When a robot's elbow overruns its travel, a lug on the upper arm strikes this post on the elbow, from either side. The post stands in a blind socket, 28 mm H7 and 30 mm deep, with an M6 thread in the middle of its floor. The socket's centre is 105 mm from the swing axis. The lug covers the stretch from 4 to 30 mm above the socket's face, and a cushioning sleeve 34 mm across and 30 mm long must fit round the post there. The drive can push with 1,030 N·m, which the post has to hold. The reducer bears 2,060 N·m for a moment, so the post must give way before that. Fitters replace it on site; 3,000 a year, plus spares.

At 105 mm the two torques become 9.8 and 19.6 kN. The post must stand the first and bend before the second, so it works as a mechanical fuse. I turn it from quenched and tempered C45 (+QT) and harden it no further, because a harder post could snap.

The neck is 14 mm across with a 6.6 mm hole, which gives a plastic section of (14³ − 6.6³) / 6 = 409 mm³. At 430 MPa that is 176 N·m, and the M6 screw inside adds about 23. With the push centred 17 mm above the face, the neck folds at about 11.7 kN. Its skin yields earlier, from about 6.5 kN (256 mm³ × 430 MPa / 17 mm), so the drive's full push can leave a slight set, but the post holds. As the steel hardens towards 700 MPa it reaches about 18 kN, still inside the window. But C45+QT may be supplied at up to 800 MPa, and such a neck would reach 20.6 kN, too much for the reducer. The bar's certificate must therefore show a tensile strength of no more than 700 MPa.

The shank is twice as thick, 27.96 mm, and fills the socket, so the bending stays in the neck. A short cone, 18 mm wide at its foot, eases the step between them. One long M6 screw through the middle holds the post, and a hexagon key is enough to fit it. A crash bends the screw along with the neck, so the key may not turn it any more. The fitter then cuts the sleeve away, grips the neck with a pipe wrench and unscrews post and screw together. The new post gets a new screw and a new sleeve.

CAD program (CadQuery, mm):

```python
"""Stop buffer."""

import cadquery as cq

LEAD_IN = 0.5
PLAY = 0.04  # off a spigot that slides into its seat
CLEAR = {4: 4.5, 5: 5.5, 6: 6.6, 8: 9, 10: 11, 12: 13.5, 16: 18}
J3_BUFFER = (28, 30, 14)  # shank, socket, neck
STOP_LENGTH = 30

shank, socket, neck = J3_BUFFER

spigot = (
    cq.Workplane("XY", origin=(0, 0, -socket))
    .circle((shank - PLAY) / 2)
    .extrude(socket - 2)
    .edges("%CIRCLE")
    .chamfer(LEAD_IN)
)

stem = (
    cq.Workplane("XZ")
    .polyline([(0, -2), (neck / 2 + 2, -2), (neck / 2, 0), (neck / 2, STOP_LENGTH), (0, STOP_LENGTH)])
    .close()
    .revolve(360, (0, 0, 0), (0, 1, 0))
    .faces(">Z")
    .edges()
    .chamfer(LEAD_IN)
)

post = spigot.union(stem).faces(">Z").workplane(origin=(0, 0, 0)).hole(CLEAR[6])

result = post
```
